In a toy's battery bay, two AAA cells lie side by side in opposite directions, 11.5 mm apart, and this part joins the plus of one to the minus of the other, at up to 1.1 A. From the point midway between the cells' axes, the end wall has a slot 22.2 mm wide and 0.5 deep; the bay's roof starts 5.5 mm above, is 1.5 mm thick and has an opening 3.3 by 1 mm over the plus cell, and the door lies 5.4 mm below. The plus button stands at least 0.8 mm proud of its cell, while at the minus end a coil spring, 3.4 mm outside in 0.35 mm wire, must be carried and pushes with up to 4 N. It has to stay in when cells are changed, and 50,000 are made a year.

The coil spring supplies the contact force, so this piece needn't flex. Cheap DC01 steel strip, 0.3 mm thick and nickel-plated against corrosion, is enough, and a stamping die forms everything on it.

The plate is 21.9 by 9.5 mm and slides up into the wall's slot. On the plus side a dimple 0.7 mm high, 3 mm across its top, meets the cell's button. On the minus side a collar is drawn out of the plate. At 2.78 mm it is slightly larger than the spring's 2.7 mm inside, and it is crimped into the closed end coil, so plate and spring go in as one.

A 2.8 mm wide tag passes through the opening in the roof and is then bent over by 45°. That holds the plate without a screw, and the wall behind it takes the spring's push. A 1.5 mm pilot hole locates the strip in the die.

The model, in build123d:

```python
"""Left bridge contact. Its origin is the middle of its foot, on the back; y points up, z into the bay. The cells' axes lie at y = 4."""

import math
from build123d import *

WALL = 1.5  # shells
DRAFT = 1
CELL_PITCH = 11.5
CELL_Y = 24.1
CELL_Z = 8.9
BAY_ROOF = 14.4
BAY_TOP = BAY_ROOF + WALL
STRIP_T, DIMPLE_D, DIMPLE_H = 0.3, 3, 0.7
CONTACT_W = 10.4
CONTACT_FOOT = 4.9
CONTACT_HOLE = 1.5
CONTACT_H, PILOT_DROP = BAY_ROOF - CONTACT_FOOT, 1.7
TAG_W, TAG_ROOT, TAG_R, TAG_L, TAG_ANGLE = 2.8, BAY_TOP + 0.1, 0.5, 3, 45  # each tag is bent over the roof
CONTACTS = {  # end wall, y of its middle, width; then, along its own x, the places of its tag, its dimple and its spring's collar
    "plus": (1, CELL_Y - CELL_PITCH, CONTACT_W, -3.5, 0, None),
    "left bridge": (1, CELL_Y + CELL_PITCH / 2, CONTACT_W + CELL_PITCH, -CELL_PITCH / 2, -CELL_PITCH / 2, CELL_PITCH / 2),
    "right bridge": (-1, CELL_Y - CELL_PITCH / 2, CONTACT_W + CELL_PITCH, 0, CELL_PITCH / 2, -CELL_PITCH / 2),
    "minus": (-1, CELL_Y + CELL_PITCH, CONTACT_W, 0, None, 0),
}
SPRING_WIRE = 0.35
SPRING_D = 3.4
COLLAR_D, COLLAR_H = SPRING_D - 2 * SPRING_WIRE + 0.08, 0.7  # drawn out of the plate, and crimped into the spring's closed end


def taper(length, angle=DRAFT):
    return abs(length) * math.tan(math.radians(angle))


def side_plane(x, y=0, z=0):
    """A sketch plane square to the part's x: its x is the part's y, its y is the part's z."""
    return Plane(origin=(x, y, z), x_dir=(0, 1, 0), z_dir=(1, 0, 0))


def rods(places, z0, z1, d):
    """Plain cylinders from z0 to z1."""
    return [Solid.make_cylinder(d / 2, abs(z1 - z0), Plane((x, y, min(z0, z1)))) for x, y, *_ in places]


def posts(places, root, tip, d, angle=DRAFT):
    """Round posts that taper from root to a diameter d at tip."""
    return [Solid.make_cone(d / 2 + taper(tip - root, angle), d / 2, abs(tip - root), Plane((x, y, root), z_dir=(0, 0, tip - root))) for x, y, *_ in places]


def tag_length(angle):
    """Of a tag's bend and free end, along the middle of the strip."""
    return math.radians(angle) * (TAG_R + STRIP_T / 2) + TAG_L


name = "left bridge"
angle = TAG_ANGLE

_, _, wide, tag, dimple, collar = CONTACTS[name]
with BuildPart() as piece:
    with BuildSketch():
        Rectangle(wide, CONTACT_H, align=(Align.CENTER, Align.MIN))
        with Locations((0, CONTACT_H - PILOT_DROP)):
            Circle(CONTACT_HOLE / 2, mode=Mode.SUBTRACT)  # pilot hole
    extrude(amount=STRIP_T)
    with BuildSketch(side_plane(tag)):
        with BuildLine() as path:
            end = Line((CONTACT_H, STRIP_T / 2), (TAG_ROOT - CONTACT_FOOT, STRIP_T / 2))
            if angle:
                end = JernArc(end @ 1, (1, 0), TAG_R + STRIP_T / 2, -angle)
            PolarLine(end @ 1, tag_length(TAG_ANGLE - angle), -angle)
        trace(path.wire(), STRIP_T)
    extrude(amount=TAG_W / 2, both=True)
    if dimple is not None:
        at = [(dimple, CELL_Z - CONTACT_FOOT)]
        add(posts(at, STRIP_T, STRIP_T + DIMPLE_H, DIMPLE_D, 45))
        add(posts(at, 0, DIMPLE_H, DIMPLE_D, 45), mode=Mode.SUBTRACT)
    if collar is not None:
        at = [(collar, CELL_Z - CONTACT_FOOT)]
        add(rods(at, STRIP_T, STRIP_T + COLLAR_H, COLLAR_D))
        add(rods(at, 0, STRIP_T + COLLAR_H, COLLAR_D - STRIP_T), mode=Mode.SUBTRACT)

result = piece.part
```
